On a moving gantry bridge, the last link of a cable carrier needs a support above the bridge's foot plate. One per machine, 40 a year.

Datum: the line of two M5 threads in the foot plate, running front to back. x is positive inboard, y runs forwards from the bracket's back limit, z up from the plate.
- Threads at x 0, y 15 and 45.
- The link stands on a flat at z 100. It is 93 wide, centred on x 33, and 40 long, from y 0. Its M4 screws are at x 18 and 48, y 20, with nuts underneath.
- The foot plate ends at x -24; nothing may stand out past it.
- Load: 13 N down from carrier and lines, and 22 N front to back when the bridge brakes.
- Overspray and damp.

The load is small, but the seat is 100 mm up and to one side of the screws. A C-shaped bracket in 3 mm DC01 does it with two bends: a 45 mm foot, an upright and a 105 mm top flange, all 60 wide.

The upright stands at the outboard edge, x -22, which is 2 mm inside the limit. From there the top flange covers the whole 93 mm of the link. Its 13 N act about 54 mm from the upright: 700 N mm / 90 mm³ = 8 MPa. Braking twists the upright with 22 x 54 = 1,190 N mm, about 7 MPa.

The top flange lies right over the foot's screws, so it has two 11 mm holes for the hex key. The link covers one of them, so the bracket is screwed down before the link goes on.

Bare DC01 would rust in the damp, so the bracket is painted once it is cut and bent.

CAD program (build123d, mm):

```python
"""Hanger. Drawn with y up, z forwards and x outboard; x = 0 is the upright's outboard face, 22 mm outboard of the foot's screws."""

from build123d import *

CLEAR = {3: 3.4, 4: 4.5, 5: 5.5, 6: 6.6, 8: 9, 10: 11}
HANGER_T = 3
HANGER_X = 1102
HANGER_W = 60
HANGER_H = 100
HANGER_FOLD = [(-45, 0), (0, 0), (0, HANGER_H), (-105, HANGER_H)]
HANGER_SCREWS = [(-22, 15), (-22, 45)]
CARRIER_END_L = 40
CARRIER_HOLES = [(0, -15), (0, 15)]
Y_CARRIER_X = 1047
RIGHT = (1, 0, 0)
BACK = (0, 1, 0)
FRONT = (0, -1, 0)
UP = (0, 0, 1)
DOWN = (0, 0, -1)
ADD, CUT = Mode.ADD, Mode.SUBTRACT
ON_BASE = (Align.CENTER, Align.CENTER, Align.MIN)


def at(origin=(0, 0, 0), z=UP, x=None):
    """A place: its origin, and where its z and x axes point."""
    return Plane(origin, x_dir=x or (BACK if abs(z[0]) > 0.99 else RIGHT), z_dir=z).location


def rod(d, length, points=((0, 0, 0),), way=UP, mode=ADD):
    with Locations(*(at(p, way) for p in points)):
        Cylinder(d / 2, length, align=ON_BASE, mode=mode)


def drill(d, depth, points, way=DOWN):
    rod(d, depth, points, way, CUT)


def outline(points, radius=0, plane=Plane.XY):
    with BuildSketch(plane) as shape:
        with BuildLine():
            Polyline(*points, close=True)
        make_face()
        if radius:
            fillet(shape.vertices(), radius)
    return shape.sketch


def folded(fold, thickness, z0, z1):
    """Sheet along z, bent at a radius of one thickness; the metal lies to the left of the line."""
    line = [Vector(p) for p in fold]
    ways = [(b - a).normalized() for a, b in zip(line, line[1:])]
    lefts = [Vector(-w.Y, w.X) for w in ways]
    far = [p + (a + b) * (thickness / (1 + a.dot(b))) for p, a, b in zip(line, lefts[:1] + lefts, lefts + lefts[-1:])]
    with BuildSketch() as section:
        add(outline(line + far[::-1]))
        for k in range(1, len(line) - 1):
            outer, inner = (line[k], far[k]) if ways[k - 1].cross(ways[k]).Z > 0 else (far[k], line[k])
            for corner, radius in ((outer, 2 * thickness), (inner, thickness)):
                fillet(section.vertices().sort_by_distance(corner)[0], radius)
    extrude(Pos(0, 0, z0) * section.sketch, z1 - z0, dir=UP)


with BuildPart() as hanger:
    folded(HANGER_FOLD, HANGER_T, 0, HANGER_W)
    drill(CLEAR[5], HANGER_T, [(x, 0, z) for x, z in HANGER_SCREWS], BACK)
    drill(CLEAR[4], HANGER_T, [(Y_CARRIER_X - HANGER_X + y, HANGER_H, CARRIER_END_L / 2) for _, y in CARRIER_HOLES], FRONT)
    drill(11, HANGER_T, [(x, HANGER_H, z) for x, z in HANGER_SCREWS], FRONT)  # for the key

result = hanger.part
```
